A mobile robot's safety scanner looks out through a slot round the front of the base. The back of that slot needs a wall that hides the chassis and leaves the scanner 240° of free view.

Take the scanner's axis as datum, x across and y to the rear. Its head is 89 mm in diameter. The slot's floor and ceiling are flat plates, 2.28 mm thick and 55 mm apart; both are laser cut and may be cut to suit this part. Behind the wall stand four 7 mm hexagon posts at (±35, 67) and (±120, 105). The side covers' inner parts begin at x = ±237.

It carries no load beyond a hand that wipes the slot. It should look dark from outside. The fitters want no extra screws here, because the ceiling is screwed down anyway. 50 a year.

A view of 240° means that the free field ends 30° behind straight sideways, on both sides. The wall follows that: a flat middle 110 mm wide at y = 53, and two wings that run back at 30° to (±234, 156). The wings lie about 18 mm behind the edge of the view and parallel to it. The middle clears the scanner's head by about 8 mm, and the posts stay behind.

Three flats with two bends suit laser-cut sheet, with no tooling. Aluminium 5052 bends without cracking at an inner radius of 3 mm, and 1.52 mm is stiff enough over a height of 55.

Each flat has a 24 mm wide tab at top and bottom, which enters a slot in floor and ceiling. The tabs are 1.98 mm long, just under the plates' thickness, so nothing sticks out. Once the ceiling is screwed down, the wall is caught without a screw of its own. Black powder coat makes the slot dark.

The coat needs room too. It adds about 0.07 mm on each edge, so a wall as high as the gap would end up some 0.15 mm too high, and the ceiling would meet it before it is fully down. Between its shoulders the wall is therefore 54.6 mm high. Coated, it stands on the floor and ends about 0.25 mm under the ceiling, and its upper tabs still reach 1.7 mm into their slots.

CAD program (OpenSCAD, mm):

```openscad
// Slot wall. The V that leaves the scanner 240 degrees of view.
//
// The origin is the robot's middle, on the ground; the scanner's axis stands at x = 0, y = -253.

$fn = 96;

BASE_H = 383;
SIDE_X = 243;
FLOOR = 100;
CHASSIS_T = 4.76;
FLOOR_TOP = FLOOR + CHASSIS_T;
LINER_Z = FLOOR_TOP + 65;
LINER_T = 2.28;
LINER_H = 55;
WALL_T = 1.52;
WALL_R = 3;  // inner radius of the bends
COAT_PLAY = 0.4;  // the wall is this much lower than the gap, which leaves room for its powder coat
WALL = [[-234, -97], [-55, -200], [55, -200], [234, -97]];
CEILING_Z = LINER_Z + LINER_T + LINER_H;
WALL_TABS = 24;
WALL_SPAN = [LINER_Z + 0.3, CEILING_Z - COAT_PLAY + LINER_T - 0.3];

// A box between two values on each axis.
module block(x, y, z) {
    translate([x[0], y[0], z[0]])
        cube([x[1] - x[0], y[1] - y[0], z[1] - z[0]]);
}

// Direction of the wall's run i, and the unit vector to the right of a direction.
function heading(i) = atan2(WALL[i + 1].y - WALL[i].y, WALL[i + 1].x - WALL[i].x);
function right(angle) = [sin(angle), -cos(angle)];

// Centre of the bend at corner i, for a middle line of radius r that turns left.
function bend_centre(i, r) =
    let (u = right(heading(i - 1)), v = right(heading(i)))
    WALL[i] - (u + v) * r / (1 + u * v);

// One face of the bent sheet, at a distance to the right of its middle line.
function rail(distance) =
    let (last = len(WALL) - 1, r = WALL_R + WALL_T / 2)
    [
        WALL[0] + right(heading(0)) * distance,
        for (i = [1 : last - 1])
            let (
                a = heading(i - 1),
                turn = heading(i) - a,
                steps = ceil($fn * turn / 360)
            )
            for (k = [0 : steps])
                bend_centre(i, r) + right(a + turn * k / steps) * (r + distance),
        WALL[last] + right(heading(last - 1)) * distance
    ];

// Bent sheet.
module folded() {
    outer = rail(WALL_T / 2);
    inner = rail(-WALL_T / 2);
    translate([0, 0, WALL_SPAN[0]])
        linear_extrude(WALL_SPAN[1] - WALL_SPAN[0])
            polygon(concat(outer, [for (i = [len(inner) - 1 : -1 : 0]) inner[i]]));
}

// Where the slot's wall stands in its floor and ceiling.
module wall_tabs() {
    for (i = [0 : len(WALL) - 2])
        translate((WALL[i] + WALL[i + 1]) / 2)
            rotate(heading(i))
                square([WALL_TABS, 6], center = true);
}

module keep() {
    block([-SIDE_X, SIDE_X], [-300, 0], [LINER_Z + LINER_T, CEILING_Z - COAT_PLAY]);
    linear_extrude(BASE_H) wall_tabs();
}

intersection() {
    folded();
    keep();
}
```
